- Ends the small ports of a vacuum system, where windows, gauges, valves and an electron gun are bolted on.
- Datum: the sealing face. What bolts on follows ISO 3669, size CF40: 70 mm across, six M6 bolts on a 58.7 mm circle, a 41.9 mm knife edge 0.65 mm under its face.
- Between the two lies a copper gasket, 48.15 mm outside, 37 mm inside, 2 mm thick.
- Behind: a 304L tube, 40 mm outside and 36 mm inside, ending square 6 mm behind the face.
- At the tightest port the chamber's wall is 57 mm behind the face, on the centre line.
- Longest overhang: the gun, 3.3 kg and 490 mm long.
- Ultra-high vacuum, 150 °C bakes. Every joint is tested with helium.
- Quantity: 140 a year.

Copper seals only if both sides bite it alike, so this face repeats the standard one: a 41.9 mm knife edge, 0.65 mm down in a 48.3 mm recess that centres the gasket.

The six holes are tapped M6 through the full 12.7 mm. Nuts would need a second spanner in the 44 mm between flange and wall. The gun asks little of the threads. With all its weight at the tip it makes 3.3 × 9.81 × 0.49 = 16 N m, about 180 N on the worst bolt.

From behind, a 40.1 mm socket takes the tube down to a shoulder 6 mm under the face. The flange's bore is 36 mm like the tube's, so the joint can be welded flush from inside and leaves no crevice open to the vacuum.

A groove 1.5 mm wide crosses the face between the bolts and leads helium to the gasket. It is 0.5 mm deep, so it stays above the knife edge.

Hollow 304L bar is turned, which saves boring out the middle. The knife edge is turned too, so that tool marks run round it and never across, where they would leak; the mill adds only threads and groove.

CAD program (OpenSCAD, mm):

```openscad
// Tapped flange CF40.

$fn = 96;

od = 70;
thick = 12.7;
n = 6;
bolt = 6;
pcd = 58.7;
recess = 48.3;
knife = 41.9;
tube = 40;
bore = 36;

KNIFE_TIP = 0.65;
KNIFE_FLOOR = 1.2;
KNIFE_ANGLE = 20;
TUBE_SEAT = 6;  // a tube ends this far behind its flange's face
EDGE = 0.8;  // chamfer of turned rims
SLIP = 0.1;  // clearance of a tube in the hole that it is welded into
LEAK_GROOVE = 1.5;  // leads test helium to the gasket
LEAK_DEEP = 0.5;

eps = 0.01;

// Section points of a turned rim with both edges chamfered, from z0 up to z1.
function rim(d, z0, z1, edge = EDGE) = [
    [d / 2 - edge, z0],
    [d / 2, z0 + edge],
    [d / 2, z1 - edge],
    [d / 2 - edge, z1]
];

// Section points of a CF seat, from the bore to the recess wall.
function knife_seat() =
    let (deepest = KNIFE_TIP + (recess - knife) / 2 * tan(KNIFE_ANGLE)) [
        [bore / 2, KNIFE_FLOOR],
        [knife / 2 - 0.2, KNIFE_FLOOR],
        [knife / 2, KNIFE_TIP],
        [recess / 2, deepest],
        [recess / 2, 0]
    ];

module bolt_circle() {
    for (k = [0 : n - 1])
        rotate([0, 0, (k + 0.5) * 360 / n])
            translate([pcd / 2, 0, 0])
                children();
}

// A CF flange with its face on z = 0, looking down.
module cf_disc() {
    difference() {
        rotate_extrude()
            polygon(concat(knife_seat(), rim(od, 0, thick), [[bore / 2, thick]]));
        bolt_circle()
            translate([0, 0, -eps])
                cylinder(d = bolt, h = thick + 2 * eps);
    }
}

module tapped_flange() {
    difference() {
        cf_disc();
        translate([0, 0, TUBE_SEAT])
            cylinder(d = tube + SLIP, h = thick - TUBE_SEAT + eps);
        translate([-od, -LEAK_GROOVE / 2, -eps])
            cube([2 * od, LEAK_GROOVE, LEAK_DEEP + eps]);
    }
}

tapped_flange();
```
